Two vanes slide opposite each other in a vacuum pump's rotor and sweep gas round an iron bore. Users replace them when worn, so we need 6,000 a year plus spares.

Heights are from the shaft line. The bore is 80 mm across and 90 mm long, and its centre lies 7 mm off the shaft, so a vane's tip moves between 33 and 47 mm. The rotor's radius is 33 mm. Its slots are 7 mm wide, with floors at 2 mm over the middle 34 mm that rise on a 50 mm radius to 10.6 mm at the ends.

Two springs, 4.2 mm thick and 40 mm long when fitted, reach from vane to vane, 30 and 60 mm from one end of the bore. They pass through 5 mm holes that join the two slots' floors; two more such holes, at 40 and 50 mm, let oil flow from slot to slot.

Gas presses on one side with up to 1.5 bar. Oil caught under a vane must escape into the room ahead, which is shut from the inlet once the vane stands out about 5 mm. Everything runs in oil at 70 °C.

The vane rubs on iron all day and is a spare part. Phenolic laminate slides on oiled iron without scoring it, is light, and can be milled from sheet.

It is 30 mm high: 16 mm stays in the slot at full reach, and 1 mm is free beneath its middle when it is in. The inner corners are cut away to clear the rising floor. Thickness is 6.92 mm, for 0.08 mm of play. Length is 89.8 mm, because hot laminate grows about 0.07 mm more than the iron.

The vane leans up to 10° to the bore (sin = 7/40), so both tip edges have a 3 mm radius. Spring pockets are 4.5 mm wide and 10 mm deep.

A groove in the leading flank, 10 mm wide and 1 mm deep, lets the oil out. It ends 8.5 mm below the tip, so it opens only after the inlet has shut. Over the last 8.5 mm of the vane's way in the groove is covered, and the oil flows through the rotor's holes to the other slot, whose vane is moving out. Bending at the groove is 0.15 x 14 x 7 / (5.92²/6) = 2.5 N/mm², which laminate bears easily.

The part in CadQuery (millimetres):

```python
"""Vane."""

import cadquery as cq

STATOR_L = 90
GAP = 0.04
VANE_T = 7
VANE_H = 30
VANE_TIP = 3
SPRING_Z = (30, 60)
SPRING_POCKET = 10
VANE_END_GAP = 0.1  # the laminate grows 0.07 more than the stator when hot
VENT_W, VENT_DEPTH, VENT_LAND = 10, 1, 8.5  # a groove in the leading flank lets oil out from under the vane once the inlet has shut


def vane_outline():
    """(y, z): the tip lies at y = 0, and the inner corners are cut away for the slot's rising floor."""
    a, b = VANE_END_GAP, STATOR_L - VANE_END_GAP
    return [(0, a), (0, b), (9 - VANE_H, b), (-VANE_H, b - 22), (-VANE_H, a + 22), (9 - VANE_H, a)]


vent = (
    cq.Workplane("YZ", origin=(GAP - VANE_T / 2, -VANE_H, STATOR_L / 2))
    .slot2D(2 * (VANE_H - VENT_LAND), VENT_W)
    .extrude(VENT_DEPTH)
)

vane = (
    cq.Workplane("YZ")
    .polyline(vane_outline())
    .close()
    .extrude(VANE_T / 2 - GAP, both=True)
    .edges("|Z and >Y")
    .fillet(VANE_TIP)
    .cut(vent)
    .copyWorkplane(cq.Workplane("XZ", origin=(0, -VANE_H, 0)))
    .pushPoints([(0, z) for z in SPRING_Z])
    .hole(4.5, SPRING_POCKET)
)

result = vane
```
